A fighting robot's right arm hangs on one servo horn. This bracket joins that horn to the next servo, which lifts the arm sideways. 200 a year.

Datum: the lifting servo's axis, which runs fore and aft through the servo's middle; its tail points down.

- Horn: face 18 mm inboard, centre 10 mm below the axis, four M2 threads on a 16 mm circle, at 45° to the vertical.
- Lifting servo: front and rear faces 30 mm apart, M2 threads 14.5, 22.5 and 30.5 mm down, 13.5 mm inboard. Raised covers begin 10.3 mm inboard of the axis.
- The arm's lead branches in a sleeve 5.5 mm thick and 8 mm long. It must be held 35 mm behind the servo's middle and 3.5 mm below the axis, just outboard of the horn's face and rising 30° to the rear.
- A blow of 17 N may strike the outstretched arm 211.5 mm from the horn's face.

The blow tilts the bracket on its horn with 17 x 211.5 mm = 3.6 N m. Four screws on an 11.3 mm square take it, at about 160 N each.

A channel of 1.5 mm 5052-H32, laser cut and folded, grips the servo front and rear and offers its web to the horn. Beside the screws the web sees 113 N x 10.2 mm. Over the rear flange's 23.5 mm alone, less a screw hole, that falls on 8.0 mm³: about 145 MPa against a yield near 195. The channel is 30.3 mm inside, so the servo slides in and the screws close the gap. The flanges end 10.7 mm inboard of the axis, short of the servo's covers. Their six screw holes come within 0.4 mm of the bends, where folding would pull them oval, so these must be drilled after it.

The web also reaches back as a flat arm with a rounded pad, slotted for a tie that holds the lead's sleeve at its slope. This arm needs the upper part of the rear edge, so the rear flange starts lower, 11.5 mm below the axis, with a relief slot between them. The three screws on that side still fit.

The part in CadQuery (millimetres):

```python
"""Right shoulder bracket.

The origin lies on the lifting servo's axis, midway between its front and rear faces; x points down, y forward and z outboard.
make_shoulder_bracket draws the left-hand one, whose y points backward; the last lines mirror it.
"""

import math
import cadquery as cq

SHEET = 1.5
M2_CLEAR = 2.2
TIE_SLOT = (3.6, 1.6)
TIE_PITCH = 7
SPLICE_AT, SPLICE_RISE = (35, -3.5), 30  # the splice's distances behind the servo's middle and above its axis, and its slope up to the rear: it is tied to an outrigger of the shoulder bracket
TIE_PAD = 6.5  # radius of the sheet round a tie's two slots
RAIL_Z = 15
RAIL_Y = 13.5
RAIL_PITCH = 8
RAIL_X = [6.5 + k * RAIL_PITCH for k in range(4)]
HORN_CIRCLE = 16
PIVOT_HOLE = 8
CHANNEL_PLAY = 0.3  # over the servo's rails, whose chamfered lugs lead it in; the screws draw the flanges home
CHANNEL_IN = 2 * RAIL_Z + CHANNEL_PLAY
SEAT, FLANGE_EDGE = 18, 10.7  # from a servo's axis to the back of a bracket on its side, and to the flange's edge
ROLL_RISE = 10  # the lifting servo's axis above the horn's centre


def channel(x0, x1):
    """A U along x from x0 to x1, open towards +z, with bends of the sheet's thickness inside."""
    return (
        cq.Workplane("XY", origin=((x0 + x1) / 2, 0, -SEAT))
        .box(x1 - x0, CHANNEL_IN + 2 * SHEET, SEAT - FLANGE_EDGE, centered=(True, True, False))
        .edges("|X and <Z")
        .fillet(2 * SHEET)
        .faces(">Z or <X or >X")
        .shell(-SHEET)
    )


def outrigger(x0, edge, pad):
    """The sheet from the web to the splice's round pad, with a hollow of radius 10 on its upper side."""
    hollow, r = (x0 - 10, 20), 10
    dx, dy = hollow[0] - pad[0], hollow[1] - pad[1]
    a = math.atan2(dy, dx) - math.acos((TIE_PAD + r) / math.hypot(dx, dy))
    out = (math.cos(a), math.sin(a))
    return (
        cq.Workplane("XY", origin=(0, 0, -SEAT))
        .moveTo(x0, 0)
        .lineTo(edge, 0)
        .lineTo(edge, pad[1])
        .tangentArcPoint((pad[0] + TIE_PAD * out[0], pad[1] + TIE_PAD * out[1]), relative=False)
        .lineTo(hollow[0] - r * out[0], hollow[1] - r * out[1])
        .tangentArcPoint((x0, hollow[1]), relative=False)
        .close()
        .extrude(SHEET)
    )


def tie_slots(at, angle):
    """The two slots of a tie, whose lead runs at this angle."""
    a = math.radians(angle)
    across = (-TIE_PITCH / 2 * math.sin(a), TIE_PITCH / 2 * math.cos(a))
    points = [(at[0] + s * across[0], at[1] + s * across[1]) for s in (1, -1)]
    return cq.Workplane("XY").pushPoints(points).slot2D(*TIE_SLOT, angle).extrude(-2 * SEAT)


SHOULDER_SCREWS = [(x, -RAIL_Y) for x in RAIL_X[1:]]


def make_shoulder_bracket():
    x0, x1, flat, pad = 1, 35, CHANNEL_IN / 2 - SHEET, (-SPLICE_AT[1], SPLICE_AT[0])
    edge = pad[0] + TIE_PAD

    # the rear flange begins beyond the outrigger
    gap = cq.Workplane("XY", origin=(x0, flat, -SEAT)).box(edge + SHEET - x0, 2 * SHEET, SEAT, centered=False)
    bracket = channel(x0, x1).cut(gap)
    bracket = bracket.edges("|Y").edges(">Z").fillet(2)

    bracket = bracket.union(outrigger(x0, edge, pad))  # it carries the splice, and passes the die's end as the rear flange is folded

    relief = cq.Workplane("XY").center(edge + SHEET / 2, flat).slot2D(2 * SHEET, SHEET, 90).extrude(-2 * SEAT)
    screws = cq.Workplane("XZ").pushPoints(SHOULDER_SCREWS).circle(M2_CLEAR / 2).extrude(CHANNEL_IN, both=True)
    pivot = cq.Workplane("XY", origin=(ROLL_RISE, 0, 0)).circle(PIVOT_HOLE / 2).extrude(-2 * SEAT)
    horn = (
        cq.Workplane("XY", origin=(ROLL_RISE, 0, 0))
        .polarArray(HORN_CIRCLE / 2, 45, 360, 4)
        .circle(M2_CLEAR / 2)
        .extrude(-2 * SEAT)
    )
    return (
        bracket.cut(relief)
        .cut(tie_slots(pad, 90 + SPLICE_RISE))
        .cut(screws)
        .cut(pivot)
        .cut(horn)
    )


left = make_shoulder_bracket()

result = left.mirror("XZ")
```
